- Covers the drive electronics at the open end of a robot's elbow joint. People work beside it and may push or knock it; IP54.
- Datum: the joint's axis, and the tops of three steel pillars.
- Pillars: 5.5 mm hexagons with M3 threads, at radius 46 mm and at 0°, 120° and 240°.
- The housing's rim is a plane that crosses the axis 17.1 mm below the datum and rises at 11° toward the 0° pillar. Its turned mouth is 108.6 mm across; outside, the housing measures 112.8 mm there and narrows upward by 1° a side.
- A foam seal on the rim needs a gap of 1 mm.
- Electronics rise 3.4 mm above the datum, out to radius 39 mm.
- Must come off with hand tools.
- 1,000 a year.

People touch this cover, so I want a tough shell with a round edge: PC-ABS, injection moulded, with 1° of draft that carries on the housing's taper. A lip reaches 2.5 mm into the mouth with about 0.2 mm of play a side, so that the casting shares a hard sideways push with the pillars. Three bosses seat on the pillars, each with a 1.5 mm deep socket round the hexagon. A 2.5 mm floor takes a shoulder screw, whose head lies in a 6.6 mm well. The screw needs a sealing ring under its head, since its hole leads from the open well into the joint. The top is 2.5 mm thick and stands 8.9 mm above the pillars, with an 8 mm edge radius. Its middle is sunk by 2 mm and still clears the electronics by 1 mm.

CAD program (build123d, mm):

```python
"""Elbow cap. z runs along the joint's axis, out of the joint; the pillars' tops, the brief's datum, are at z = 67.1."""

import math
from types import SimpleNamespace as Sizes
from build123d import *

DRAFT = 1
BAND_WIDTH = 12
SPIGOT_LENGTH = BAND_WIDTH + 1
BEARING_WIDTH = 7
SEAL_WIDTH = 4
SEAL_WEB = 1.4
CORD_RECESS = 1.1
FRONT_WALL = CORD_RECESS + SEAL_WIDTH + SEAL_WEB + BEARING_WIDTH
SHAFT_COLLAR = 4
MAGNET_OVERHANG = 2
WINDING_ROOM, PLATE_SPIGOT, PLATE_LIP = 1.5, 4, 2.5
SEAL_POCKET = 5
STAR_LIFT = 2
STAR_THICK = 1.5
WASHER = 1
WAVE_HEIGHT = 1.2
ROD_OFFSET = 2.2
RING_TRACK = 3
RING_HUB = 4
RING_GAP = 1.5
LEG = 25
LEG_TURN = 12
ENCODER_PLATE, BOARD_LIFT = 5, 3.5
BOARD = 1.6


def module(**sizes):
    m = Sizes(**sizes)
    m.outer_face = -m.end - SPIGOT_LENGTH  # of the output flange
    m.seat = -m.end + m.spline + m.rollers + m.brim  # the reducer's flange on the housing
    m.floor = m.seat + FRONT_WALL
    m.cam = -m.end + 2.5
    m.nose_end = -m.end - SEAL_POCKET + 0.5
    m.rotor = m.floor + SHAFT_COLLAR
    m.stator = m.rotor + MAGNET_OVERHANG
    m.rotor_top = m.stator + m.stack + MAGNET_OVERHANG
    m.sleeve_top = m.stator + m.stack + m.winding + WINDING_ROOM + PLATE_SPIGOT
    m.deck = m.sleeve_top + m.plate  # top of the rear plate
    m.rear_bearing = m.deck - PLATE_LIP - BEARING_WIDTH
    m.star = m.deck + STAR_LIFT
    m.wave = m.star + STAR_THICK + WASHER
    m.tail_clip = m.wave + WAVE_HEIGHT + WASHER
    m.motor_ring = m.tail_clip + m.clip
    m.shaft_top = m.motor_ring + RING_HUB + RING_TRACK
    m.output_ring = m.shaft_top + RING_GAP
    m.encoder_plate = m.deck + LEG
    m.tube_top = m.encoder_plate + ENCODER_PLATE  # level with the plate's top
    m.board = m.tube_top + BOARD_LIFT
    m.board_top = m.board + BOARD
    m.tail = m.tube - 1
    m.solenoid_r = m.pin_r + ROD_OFFSET  # its rod passes outside the star
    m.reader_r = m.encoder / 2 + 4  # the readers' screws
    m.pillars = [m.first + 120 * k for k in range(3)]
    m.plate_screws = [a - 30 for a in m.pillars]
    m.leg_screws = [a - LEG_TURN for a in m.pillars]
    m.legs = [a - LEG_TURN / 2 for a in m.pillars]
    m.coil_r = m.motor / 2 - m.rim - 2  # where the phase leads leave the windings
    m.readers = (m.leads - 90, m.leads + 90)
    m.seam_angles = [(k + 0.5) * 360 / m.bolts for k in range(m.bolts)]
    return m


LARGE = module(  # J1 to J3
    name="Large", end=74, spigot=100, seat_bore=82, dowel_r=45.5, dowels=(0, 150), screw=4, bolts=12, rated=135, peak=204,
    size=25, reducer=110, reducer_pcd=102, reducer_screw=30, race=92, rollers=21, brim=3, spline_d=85, spline=10, spline_pcd=77, spline_screw=25, cup=63, cam_width=9, brim_ring=88, spline_ring=67,
    motor=76, stack=28, winding=5, rim=2, gap_d=55.5, rotor_bore=40, sleeve=85,
    journal=30, bearing=42, seal=37, nose=28, tip=26, nose_seal=34, clip=1.5, clip_groove=26.6, shaft_bore=22.5, tube=21, tube_bore=17, tail_bearing=27,
    pin_r=28, star_ring=35,
    plate=6, plate_d=98, plate_screw=12, plate_screw_r=43, pillar_r=46, first=0, leg_width=19, encoder=42, board_d=101, upper_pillar=8,
    harness=22, eye=95, brake=165, leads=300, riser_r=48.5, notch_r=38, pad=(23, 12, 38))
ELBOW = Sizes(name="Elbow", drive=LARGE, d=113, branch=61, rim=50, slant=11, top=76, edge=8, dish=34, seam_screw=12)
BELLY, BELLY_AT = 0.7, 4  # the barrels are fuller in the middle
CAP_WALL, CAP_DISH, CAP_BOSS, CAP_WELL, CAP_FLOOR, CAP_SOCKET, CAP_SHOULDER = 2.5, 2, 10.6, 6.6, 2.5, 1.5, 4
RIM_WALL, CAP_LIP, CAP_LIP_DEPTH, CAP_PLAY = 2.1, 1, 2.5, 0.1  # the cap's lip stands in a turned mouth of the housing
GASKET_GAP = 1
UP = (Align.CENTER, Align.CENTER, Align.MIN)


def tan(angle):
    return math.tan(math.radians(angle))


def up(z):
    return Pos(0, 0, z)


def polar(r, angle, z=0, aside=0):
    return Rot(0, 0, angle) * Pos(r, aside, z)


def around(r, angles, z=0):
    return [polar(r, a, z) for a in angles]


def chamfered(corners):
    """An outline from corners (r, z) or (r, z, chamfer)."""
    outline = []
    for k, (r, z, *size) in enumerate(corners):
        for near in (corners[k - 1], corners[(k + 1) % len(corners)]) if size else (None,):
            share = size[0] / math.dist((r, z), near[:2]) if size else 0
            outline.append((r + (near[0] - r) * share, z + (near[1] - z) * share) if size else (r, z))
    return outline


def section(corners, rounds=None):
    """Half section of a round piece; rounds gives a radius to some corners, by their number."""
    with BuildSketch(Plane.XZ) as half:
        with BuildLine():
            Polyline(*chamfered(corners), close=True)
        make_face()
        for k, radius in (rounds or {}).items():
            fillet(half.vertices().sort_by_distance((*corners[k][:2], 0))[0], radius)
    return half.sketch


def barrel_r(h, z):
    return h.d / 2 + BELLY - (z - BELLY_AT) * tan(DRAFT)


def rim_plane(h, lift=0):
    return Plane(Pos(0, 0, h.rim) * Rot(0, -h.slant, 0) * Pos(0, 0, lift))


def mouth_r(h):
    return round(barrel_r(h, h.rim) - RIM_WALL, 1)


def mouth_floor(h):
    return round(h.rim - h.d / 2 * tan(h.slant) - CAP_LIP_DEPTH - 1)


def skirt_r(h, z):
    """Inside a cap's skirt, which runs on as its lip."""
    return mouth_r(h) - CAP_PLAY - CAP_LIP - (z - mouth_floor(h)) * tan(DRAFT)


def cap_body(h, inset=0):
    """The cap's outside, or the surface that lies inset under its top."""
    top, dish, low, side = h.top - inset, h.dish - 0.4 * inset, -10, skirt_r if inset else barrel_r
    corners = [(0, low), (side(h, low), low), (side(h, top), top), (h.dish + 2 + 0.4 * inset, top), (dish + 0.8 * inset, top - CAP_DISH), (0, top - CAP_DISH)]
    return section(corners, {2: h.edge - inset, 3: 1.5, 4: 1.5})


def cap_lip(h):
    """Pilots the cap in the housing's mouth, so that a push on the cap goes into the casting.."""
    with BuildPart() as lip:
        for z, r in ((GASKET_GAP + 0.5, mouth_r(h) - CAP_PLAY), (-CAP_LIP_DEPTH, mouth_r(h) - CAP_PLAY - 0.15)):
            with BuildSketch(Plane(up(z) * Location(rim_plane(h)))):
                Ellipse(r / math.cos(math.radians(h.slant)), r)
        loft()
    return lip.part


def cap_bosses(m, pillar_top, top):
    """Three bosses that seat on the pillars, each with a well for its screw's head."""
    height = top - pillar_top - CAP_FLOOR
    with Locations(*around(m.pillar_r, m.pillars, pillar_top - CAP_SOCKET)):
        Cone(CAP_BOSS / 2, CAP_BOSS / 2 + 0.2, top - pillar_top + CAP_SOCKET - 1.5, align=UP)
        Cone(3.45, 3.3, CAP_SOCKET, align=UP, mode=Mode.SUBTRACT)
        Cylinder((CAP_SHOULDER + 0.3) / 2, CAP_SOCKET + CAP_FLOOR, align=UP, mode=Mode.SUBTRACT)
    with Locations(*around(m.pillar_r, m.pillars, pillar_top + CAP_FLOOR)):
        Cone(CAP_WELL / 2, CAP_WELL / 2 + height * tan(DRAFT), height, align=UP, mode=Mode.SUBTRACT)


h = ELBOW

m = h.drive
with BuildPart() as shell:
    revolve(cap_body(h), Axis.Z)
    split(bisect_by=rim_plane(h, GASKET_GAP), keep=Keep.TOP)
    add(cap_lip(h))
    revolve(cap_body(h, CAP_WALL), Axis.Z, mode=Mode.SUBTRACT)
    cap_bosses(m, m.board_top + m.upper_pillar, h.top)

result = shell.part
```
